Owners of a construction kit join its plates by hand and take them apart again. Design the fastener for two plates.

- Holes are 4.0 mm, at a pitch of 7 mm, with a 0.3 mm lead-in.
- From the outer face to the edge behind which the fastener can catch, the stack measures 6.0 mm.
- Beyond that edge the hole widens to 5 mm for another 1.0 mm. Nothing may stand out of the back.
- Neighbouring holes must stay usable.
- Worst load: a pull of about 10 N, when a robot's hand is blocked and its elbow stalls.
- It should go in with a thumb, hold the plates without rattle, and survive repeated use.
- 60,000 a year, and 39,000 more in a second colour.

A thumb has to push it in and it must come out undamaged, so I use two springy prongs in acetal, which bends repeatedly without cracking.

The shank is 4.02 mm, a light press in the hole. A slit splits its end into prongs with a barb of 0.3 mm each. The slit varies in width so that the prongs taper and the bending spreads along them. The barbs' ramps begin 0.04 mm before the 6.0 mm edge, so they draw the plates together and stop the rattle. The tip ends at 6.96 mm, just inside the back face.

I estimate 12 N to push it in and 30 N to pull it out, three times the load; both need testing.

The head is 5.8 mm wide, which leaves 1.2 mm to its neighbour. The rivet is injection-moulded lying in the parting plane, so each half forms half of the slit. A slide makes the bore that keeps the shank from being thick.

The model, in FreeCAD:

```python
"""Rivet."""

import math
import FreeCAD as App
import Part
from FreeCAD import Vector

DRAFT = 0.6
TIGHT = 0.02  # the shank's press in the hole, on the diameter
KIT_HOLE = 4
LAND = 2.5  # the narrow part of a hole
PLATE = 3
RING_D, RING_H = 6.8, 0.5
PLY = PLATE + RING_H
GRIP = PLY + LAND  # of a rivet through two plates
RIVET_D, RIVET_CORE = KIT_HOLE + TIGHT, 2.4
RIVET_HEAD = 5.8
RIVET_HEAD_H = 1.8
BARB, BARB_H, BARB_CREST, BARB_RAMP = 0.3, 1, 0.1, 0.15  # in with 12 N, out again with 30 N
PRONG, RIVET_SLIT = 2.8, (2.2, 2.7, 1.4)  # length, and the slit at root, neck and tip: a prong so tapered bends by 3 %
PRELOAD = 0.04  # the barbs' ramps bear on the hole's edge and draw the stack together


def outline(*corners):
    """A polygon in the XZ plane; a third number rounds that corner."""
    points = [Vector(c[0], 0, c[1]) for c in corners]
    bends = []
    for i, c in enumerate(corners):
        p = points[i]
        if len(c) > 2:
            back = (points[i - 1] - p).normalize()
            ahead = (points[(i + 1) % len(points)] - p).normalize()
            half = back.getAngle(ahead) / 2
            reach = c[2] / math.tan(half)
            middle = p + (back + ahead).normalize() * (c[2] / math.sin(half) - c[2])
            bends.append((p + back * reach, middle, p + ahead * reach))
        else:
            bends.append((p,))
    edges = []
    for i, bend in enumerate(bends):
        edges.append(Part.LineSegment(bends[i - 1][-1], bend[0]).toShape())
        if len(bend) > 1:
            edges.append(Part.Arc(*bend).toShape())
    return Part.Face(Part.Wire(edges))


def rivet_head(height):
    head = Part.makeCylinder(RIVET_HEAD / 2, height)
    rim = [e for e in head.Edges if e.CenterOfMass.z > height - 0.01]
    return head.makeFillet(0.4, rim)


def prongs(d, z, slit, rise=BARB_RAMP):
    """The barbs and the slit of two tapered prongs that point down and catch behind the face at z. A barb is the shank's circle, moved outward, so that both close to the shank's size."""
    foot, root = z + PRELOAD, z + PRONG
    ramp, crest, tip = foot - rise, foot - rise - BARB_CREST, foot - BARB_H
    lead = Part.makeLoft([
        Part.Wire(Part.makeCircle(d / 2, Vector(0, 0, foot))),
        Part.Wire(Part.makeCircle(d / 2, Vector(-BARB, 0, ramp))),
    ], True, True)
    land = Part.makeCylinder(d / 2, ramp - crest, Vector(-BARB, 0, crest))
    nose = Part.makeCone((d - 2 * BARB - 0.1) / 2, d / 2, crest - tip, Vector(-BARB, 0, tip))
    side = Part.makeBox(RING_D, 2 * RING_D, 2 * RING_D, Vector(-RING_D, -RING_D, -2 * RING_D))
    barb = lead.multiFuse([land, nose]).common(side)
    barbs = [barb, barb.mirror(Vector(0, 0, 0), Vector(1, 0, 0))]

    flank = [(slit[0] / 2, root, 0.25), (slit[1] / 2, foot + 0.5, 0.5), (slit[2] / 2, crest, 0.5), (slit[2] / 2, tip)]
    profile = outline(*flank, *[(-x, *rest) for x, *rest in flank[::-1]])
    gap = profile.translated(Vector(0, -RING_D, 0)).extrude(Vector(0, 2 * RING_D, 0))
    return barbs, gap


grip = GRIP
head = RIVET_HEAD_H

# the shank ends where the barbs begin
shank = Part.makeCylinder(RIVET_D / 2, grip - PRELOAD, Vector(0, 0, PRELOAD - grip))
barbs, gap = prongs(RIVET_D, -grip, RIVET_SLIT)
part = rivet_head(head).multiFuse([shank] + barbs).removeSplitter()
part = part.cut(gap)

core_end = RIVET_CORE / 2 - (head + grip) * math.tan(math.radians(3 * DRAFT))
core = Part.makeCone(core_end, RIVET_CORE / 2, head + grip, Vector(0, 0, -grip))
result = part.cut(core).removeSplitter()
Part.show(result)
```
